Hoses reach a loader's moving ram over a cable chain that stands upright at the ram's left. The part holds the chain's end and steadies its first links. Datum: the ram's axis (x to the right, y to the rear) and its foot.

- Ram: left face at x = -50, with M5 threads at y = -15, heights 1,560 and 1,670.
- Chain: 76 wide about x = -97, 34 thick, front face at y = -65. The end has two M5 threads in that face, at height 1,496 and 36 apart; the links rise from 1,525. As the ram rises they roll off to the rear, until at the highest position even the first one tilts.
- Hoses enter the ram by a 32 mm hole at y = -4, height 1,514; its grommet is 38 mm across.
- A gear rack stands on the ram's left from x = -78 to -54 and y = -22 to 2, up to height 1,498. Its bar, from x = -70.5 to -48.5 and y = -41 to -19, ends just under 1,483.
- At the lowest position a fixed guard stands behind y = -27, from x = -131 to -81, up to height 1,497.
- The chain tugs with up to 50 N, up and down.
- 120 a year.

A channel that is open to the rear suits a chain that is lowered in from above and rolls away to the rear. It is 2 mm DC01, laser cut and folded twice.

The floor lies against the chain's front face and carries its end on two screws. The left leg is 35 mm deep and stops at y = -32, which passes the fixed guard by 5 mm. The right leg is 64 mm deep, because it must reach the ram's threads. Between the legs are 85 mm for a 76 mm chain.

The guide runs from 1,483 to 1,695 mm, so it backs the first 170 mm of links. The lower part of the right leg is cut away up to 1,539, which frees the hose hole and its grommet. Two 8 mm holes in the floor take a cable tie. They lie at height 1,525, 52 mm apart about x = -97, so that the hoses are tied level with the first pin, which stays where it is on the ram. Holes 92 or 150 mm higher would lie beside links that roll away as the ram rises, and a tie there would hold the chain fast or tear at the hoses.

CAD program (build123d, mm):

```python
"""Chain guide."""

from collections import namedtuple
from build123d import *

Tube = namedtuple("Tube", "w h wall r")
Chain = namedtuple("Chain", "links before arc sag")  # all its links, those before the bend, the steps in it, the slant of the last two
LEFT = (-1, 0, 0)
BACK = (0, 1, 0)
FRONT = (0, -1, 0)
UP = (0, 0, 1)
CLEAR = {3: 3.4, 4: 4.5, 5: 5.5, 6: 6.6, 8: 9, 10: 11, 16: 17.5}  # ISO 273, medium
CORNER = 10
THICK_SHEET = 2
LINK_PITCH = 52
LINK_H = 34
CHAIN_SCREW_AT = 29
CHAIN_SCREW_SPAN = 36
Z_CHAIN = Chain(18, 5.3, 4, 10)
Z_CHAIN_AT = (-97, -48, 1525)  # its first pin, on the ram
RAM_X, RAM_Y, RAM_FOOT = -640, -285, 1480
RAM = Tube(100, 100, 8, 10)
Z_RACK_Y = -22
RACK_BAR = (22, 22)
RAM_HOLE_Z = 1514
HOSE_WAY = 25
GUIDE_Z, GUIDE_LEFT, GUIDE_LEGS_Y, GUIDE_SCREW_Y, GUIDE_SCREW_Z = (1483, 1695), -139, (-32, -3), -15, (1560, 1670)
GUIDE_TIE_SPAN, GUIDE_TIE_D = 52, 8  # the hoses are tied level with the chain's first pin
HANG = (Align.CENTER, Align.CENTER, Align.MAX)
OVER = Rot(180, 0, 0)


def grid(dx, dy, nx=2, ny=2, at=(0, 0)):
    return [(at[0] + (i - (nx - 1) / 2) * dx, at[1] + (j - (ny - 1) / 2) * dy) for i in range(nx) for j in range(ny)]


def facing(way, points):
    """Spots: places on a face, their z pointing out of it."""
    return [Plane(origin=point, z_dir=way).location for point in points]


def beneath(z, points):
    return [Pos(x, y, z) * OVER for x, y in points]


def lifted(spots, by):
    return [spot * Pos(0, 0, by) for spot in spots]


def within(places, spots):
    return [place * spot for place in (places if isinstance(places, list) else [places]) for spot in spots]


def seen_from(place, spots):
    return within(place.inverse(), spots)


def span(x0, x1, y0, y1, r=0, mode=Mode.ADD):
    """A rectangle between its edges."""
    with Locations(((x0 + x1) / 2, (y0 + y1) / 2)):
        if r:
            RectangleRounded(x1 - x0, y1 - y0, r, mode=mode)
        else:
            Rectangle(x1 - x0, y1 - y0, mode=mode)


def round_off(sketch, corners, r):
    fillet([sketch.vertices().sort_by_distance((*corner, 0))[0] for corner in corners], r)


def sink(spots, d, depth):
    with Locations(*spots):
        Cylinder(d / 2, depth, align=HANG, mode=Mode.SUBTRACT)


def folded(points, t, r=None):
    """The section of a sheet with square bends. The points follow one face, and the metal lies on their left."""
    r, face = r or t, [Vector(point) for point in points]
    ways = [(b - a).normalized() for a, b in zip(face, face[1:])]
    left = [Vector(-way.Y, way.X) * t for way in ways]
    other = [face[0] + left[0], *(p + a + b for p, a, b in zip(face[1:], left, left[1:])), face[-1] + left[-1]]
    with BuildSketch(mode=Mode.PRIVATE) as section:
        Polygon(*face, *other[::-1], align=None)
        for p, q, a, b in zip(face[1:], other[1:], ways, ways[1:]):
            inside, outside = (q, p) if a.cross(b).Z > 0 else (p, q)
            round_off(section, [(inside.X, inside.Y)], r)
            round_off(section, [(outside.X, outside.Y)], r + t)
    return section.sketch


def link_angles(chain, travel=0):
    """How far each link has turned, once the chain's far end has travelled so far toward the bend. The last two sag, and give as the bend rolls."""
    first = chain.before - 1 + travel / (2 * LINK_PITCH)
    return [*(min(max((k - first) * 180 / chain.arc, 0), 180) for k in range(chain.links - 2)), 180 + chain.sag, 180 - chain.sag]


def link_places(start, chain):
    """Each link at its eye, and last the chain's far end."""
    places, pin = [], Vector()
    for angle in [*link_angles(chain), 180]:
        places.append(start * Pos(pin) * Rot(0, -angle, 0))
        pin += Vector(LINK_PITCH, 0, 0).rotate(Axis.Y, -angle)
    return places


RAM_AT = Pos(RAM_X, RAM_Y, RAM_FOOT)
Z_LINKS = link_places(RAM_AT * Plane(Z_CHAIN_AT, UP, BACK).location, Z_CHAIN)
PIN_END_HOLES, EYE_END_HOLES = (beneath(-LINK_H / 2, grid(0, CHAIN_SCREW_SPAN, 1, 2, (side * CHAIN_SCREW_AT, 0))) for side in (-1, 1))
GUIDE_SCREWS = facing(LEFT, [(-RAM.w / 2, GUIDE_SCREW_Y, z) for z in GUIDE_SCREW_Z])

front, right = Z_CHAIN_AT[1] - LINK_H / 2 - THICK_SHEET, -RAM.w / 2
with BuildPart() as guide:
    with BuildSketch(Plane.XY.offset(GUIDE_Z[0])):
        add(folded([(GUIDE_LEFT, GUIDE_LEGS_Y[0]), (GUIDE_LEFT, front), (right, front), (right, GUIDE_LEGS_Y[1])], THICK_SHEET))
    extrude(amount=GUIDE_Z[1] - GUIDE_Z[0])
    with BuildSketch(Plane.YZ.offset(right)):  # the hoses pass into the ram here
        span(Z_RACK_Y - RACK_BAR[1], CORNER, GUIDE_Z[0] - CORNER, RAM_HOLE_Z + HOSE_WAY, 5)
    extrude(amount=-THICK_SHEET, mode=Mode.SUBTRACT)
    sink(lifted(GUIDE_SCREWS + seen_from(RAM_AT, within(Z_LINKS[0], PIN_END_HOLES)), THICK_SHEET), CLEAR[5], THICK_SHEET)
    sink(facing(FRONT, [(Z_CHAIN_AT[0] + side * GUIDE_TIE_SPAN / 2, front, Z_CHAIN_AT[2]) for side in (-1, 1)]), GUIDE_TIE_D, THICK_SHEET)

result = guide.part
```
